- Latches a drone's folding arm open; a finger lifts it.
- Datum: x runs outward along the arm from the joint face, y sideways from the arm's axis.
- Pivot: 4 mm pin at (10, −26), in a fork 28.4 mm wide, whose floor at y = −19 stops the opened latch.
- It must catch a 4 mm cross pin on the arm at (30, −26), which arrives moving inward and away from the arm's axis.
- The pin pulls outward with up to 137 N. A rubber buffer adds about 26 N, and yields if the arm is pressed home.
- The latch must not lift unless the arm is pressed home.
- A spring, 8.4 mm across, pushes at x = −5 with 28 N, from a seat at y = −17.5.
- A fixed 4 mm pin at (2, −28.5) is there to limit travel while the arm is folded. Opening needs 15°.
- A 4 × 2 mm magnet must face a sensor at (41.5, −30.6).
- 40,000 a year.

Pivot, hook, spring seat and magnet seat in one small part suit a die-casting in A380. It is a channel: a 3 mm web outside and two cheeks, 27.8 mm over all, that fill the fork and hook the arm's pin on both sides.

The hook's seat is a drilled 4.5 mm hole, set so that its lip undercuts the pin by 0.4 mm. The buffer keeps the pin behind that lip, and pressing the arm home frees it. Pivot hole, seat and stop hole are drilled in one jig, because their spacing decides whether the latch is tight.

A ramp outside the hook lets the returning pin lift the lever by itself. The 6.6 mm hole round the fixed pin allows the 15° but stops the spring from swinging the hook out of the pin's way while the arm is folded.

The tip is 80 mm from the pivot. The spring's 28 N at 15 mm makes 0.42 N·m, so a finger hooked under the tip needs about 5 N to start it. Four small ridges on the outer face give the thumb a grip. Beyond the hook the lever narrows to 16 mm.

The part in FreeCAD (millimetres):

```python
"""Lever."""

import math
import FreeCAD as App
import Part
from FreeCAD import Vector

LEVER_AT = (10, -26)
LEVER_PIN_D = 4
STRIKER_AT, STRIKER_D, HOOK_TIP, HOOK_PLAY = (30, -26), 4, -23, 0.2
HOOK_SEAT, HOOK_SEAT_D = (30.2 + HOOK_PLAY, -25.75), 4.5  # undercuts the hook by 0.4, so that the lever lifts only while the arm is pressed home
STOP_HOLE = (2.4, -29.4)
STOP_HOLE_D = 6.6
SPRING_X = -5
HALL_X = 41.5
LEVER_FACE, LEVER_WEB, LEVER_EDGE, LEVER_HEEL, LEVER_TIP = -36, 3, -23.7, -8.5, 90


def tan(angle):
    return math.tan(math.radians(angle))


def outline(points, z=0, inset=0):
    """A closed wire through corners (x, y, radius), anticlockwise, moved inward by inset."""
    corners, spots = [Vector(p[0], p[1], z) for p in points], []
    for k, corner in enumerate(corners):
        a = (corner - corners[k - 1]).normalize()
        b = (corners[(k + 1) % len(corners)] - corner).normalize()
        turn = math.atan2(a.cross(b).z, a.dot(b))
        inward = Vector(-a.y - b.y, a.x + b.x, 0).normalize()
        corner = corner + inward * (inset / math.cos(turn / 2))
        radius = max(points[k][2] - math.copysign(1, turn) * inset, 0.3) if len(points[k]) > 2 else 0
        back, sag = radius * abs(math.tan(turn / 2)), radius * (1 / math.cos(turn / 2) - 1)
        if radius:
            spots.append((corner - a * back, corner + inward * math.copysign(sag, turn), corner + b * back))
        else:
            spots.append((corner,))
    edges = []
    for k, spot in enumerate(spots):
        if len(spot) == 3:
            edges.append(Part.Arc(*spot).toShape())
        edges.append(Part.LineSegment(spot[-1], spots[(k + 1) % len(spots)][0]).toShape())
    return Part.Wire(edges)


def oblong(length, width, radius, x=0, y=0):
    return [(x + a * length / 2, y + b * width / 2, radius) for a, b in ((-1, -1), (1, -1), (1, 1), (-1, 1))]


def tiers(points, *levels):
    """A solid on the lever's face through one outline at several (height, inset)."""
    loft = Part.makeLoft([outline(points, z, inset) for z, inset in levels], True, True)
    return loft.transformed(LEVER_PLANE.toMatrix())


def drafted(points, z0, z1, draft, inset=0):
    """The outline at z0, narrowing toward z1."""
    return tiers(points, (z0, inset), (z1, inset + abs(z1 - z0) * tan(draft)))


def slab(points, z0, z1):
    return Part.Face(outline(points, z0)).extrude(Vector(0, 0, z1 - z0))


def boss(x, y, d, z0, z1, draft):
    """A round boss or core pin, d across at z0 and narrowing toward z1."""
    height = abs(z1 - z0)
    cone = Part.makeCone(d / 2, d / 2 - height * tan(draft), height, Vector(x, y, z0), Vector(0, 0, math.copysign(1, z1 - z0)))
    return cone.transformed(LEVER_PLANE.toMatrix())


LEVER_PLAN = [(LEVER_HEEL, -13.9, 2), (40, -13.9, 12), (54, -8, 12), (LEVER_TIP, -8, 3), (LEVER_TIP, 8, 3), (54, 8, 12), (40, 13.9, 12), (LEVER_HEEL, 13.9, 2)]
LEVER_PLANE = App.Placement(Vector(0, LEVER_FACE, 0), App.Rotation(Vector(1, 0, 0), 90))  # z points outward from the lever's face
LEVER_HOLES = [(LEVER_AT, LEVER_PIN_D), (HOOK_SEAT, HOOK_SEAT_D), (STOP_HOLE, STOP_HOLE_D)]
MAGNET_Y = LEVER_FACE + LEVER_WEB + 1


def lever_side():
    """The cheeks' edge: a heel that stops on the fork's floor, the eye, the notch for the striker and a ramp that lets the arm snap home."""
    (lx, ly), (sx, sy), r = LEVER_AT, STRIKER_AT, STRIKER_D / 2
    hook = sx + r + HOOK_PLAY
    return [(LEVER_HEEL - 2, LEVER_FACE - 2), (LEVER_TIP + 2, LEVER_FACE - 2), (LEVER_TIP + 2, LEVER_FACE + 5), (sx + 18, LEVER_FACE + 7.5),
            (hook + 4.5, HOOK_TIP), (hook + 0.1, HOOK_TIP), (hook - 0.05, sy - r),
            (sx - r - 1, sy - r), (sx - r - 2, LEVER_EDGE), (lx + 7, LEVER_EDGE), (lx + 4, ly + 4.8, 3), (lx - 4, ly + 4.8, 3),
            (lx - 7, LEVER_EDGE), (LEVER_HEEL - 2, LEVER_EDGE)]


def lever_casting():
    body = tiers(LEVER_PLAN, (0, 0.8), (-0.8, 0), (-16, 0.4))
    body = body.common(slab(lever_side(), -20, 20))
    channel = [(LEVER_HEEL - 6, -13.9), *LEVER_PLAN[1:-1], (LEVER_HEEL - 6, 13.9)]
    body = body.cut(drafted(channel, -LEVER_WEB, -20, -2.5, 3.4))
    body = body.multiFuse([boss(SPRING_X, 0, 5.6, -LEVER_WEB, -LEVER_WEB - 3, 5),
                           boss(HALL_X, 0, 8, -LEVER_WEB, LEVER_FACE - MAGNET_Y, 5)]).removeSplitter()
    body = body.cut(boss(HALL_X, 0, 4.3, LEVER_FACE - MAGNET_Y, LEVER_FACE - MAGNET_Y + 2, 3))
    ridges = [drafted(oblong(1.4, 12, 0.5, LEVER_TIP - 5 - 3 * k), -0.3, 0.6, 10) for k in range(4)]
    return body.multiFuse(ridges).removeSplitter()


result = lever_casting()
for (x, y), d in LEVER_HOLES:
    result = result.cut(Part.makeCylinder(d / 2, 30, Vector(x, y, -15)))

Part.show(result)
```
